A tape robot's pusher needs something flat on its underside that grips a cartridge and pulls it out. Take x from the middle and y from the pusher's face, positive towards the cartridge.

The cartridge is 105.4 mm wide and touches the face. Each side has a notch, open below, 4 mm deep from y = 5 to 11. The part goes in below the cartridge, where 2 mm is free above the next one, then rises into the notches. Neighbouring cartridges stand 4.6 mm away at each side, and partitions begin at y = 14.5. The pusher has 4 mm pegs at x = ±15 and takes M2 screws at x = ±35, all at y = -7.5. It moves 120 mm. Fixed guides with a rebate for x = 53.4 to 56.4 run from y = -52 to 95, measured with the pusher drawn back, and should keep the part level all the way. The rebate is 1.7 mm high from the floor below it, and the part sits 0.5 mm above that floor. The pegs pass through the part and glide on the floor, which reaches y = 114 there. The pull is 10 N. 3,000 a year.

Only 2 mm is free, so the part is a 1 mm plate, which leaves 0.5 mm above and below. It is laser-cut from stainless 304, tumbled to take the edges off, and tapped M2 for the two screws.

An arm runs forward on each side of the cartridge, from x = 53.8 to 56.2. That centres it in the 4.6 mm between cartridges, with 1.1 mm on either side. At its end a tooth turns inward, from y = 6 to 10.5, and enters the notch by 2.8 mm. The plate ends 4 mm before the partitions.

Each arm takes 5 N, 3.7 mm off its middle: 5 x 3.7 / 0.96 + 5 / 2.4 = 21 MPa, low for this steel.

Two tails reach back to y = -65 under the guides' rebates. At full stroke the pusher's face has left the guides, but 40 mm of each tail is still in them and the pegs are still on the floor. The tails have 0.2 mm above them and the pegs 0.05 mm below, so the teeth can drop by only 0.05 + 0.25 x 18 / 57.5 = 0.13 mm of the 0.5 mm that is free. The pegs locate the plate, so the screws only clamp it.

The part in CadQuery (millimetres):

```python
"""Hook. Passes under a cartridge; when it rises, its two teeth enter the side notches.

Here the pusher's face is at y = -15, and z = 0 is the plate's underside."""

import cadquery as cq

T = 1
SIDES = (1, -1)
CART_W = 105.4
THUMB_Y = -15
HOOK_X = 56.2
HOOK_SCREWS, HOOK_PEGS = [(s * 35, -22.5) for s in SIDES], [(s * 15, -22.5) for s in SIDES]

x, y = CART_W / 2, THUMB_Y
edge = [(50, y - 12), (50, -80), (HOOK_X, -80), (HOOK_X, y + 10.5), (x - 2.8, y + 10.5), (x - 2.8, y + 6), (x + 1.1, y + 6), (x + 1.1, y - 0.3)]
hook = (
    cq.Workplane("XY")
    .polyline(edge + [(-u, v) for u, v in edge[::-1]])
    .close()
    .extrude(T)
    .edges("|Z")
    .fillet(0.5)
    .faces(">Z")
    .workplane(origin=(0, 0, 0))
    .pushPoints(HOOK_PEGS)
    .hole(4.2)
    .pushPoints(HOOK_SCREWS)
    .hole(2)
)

result = hook
```
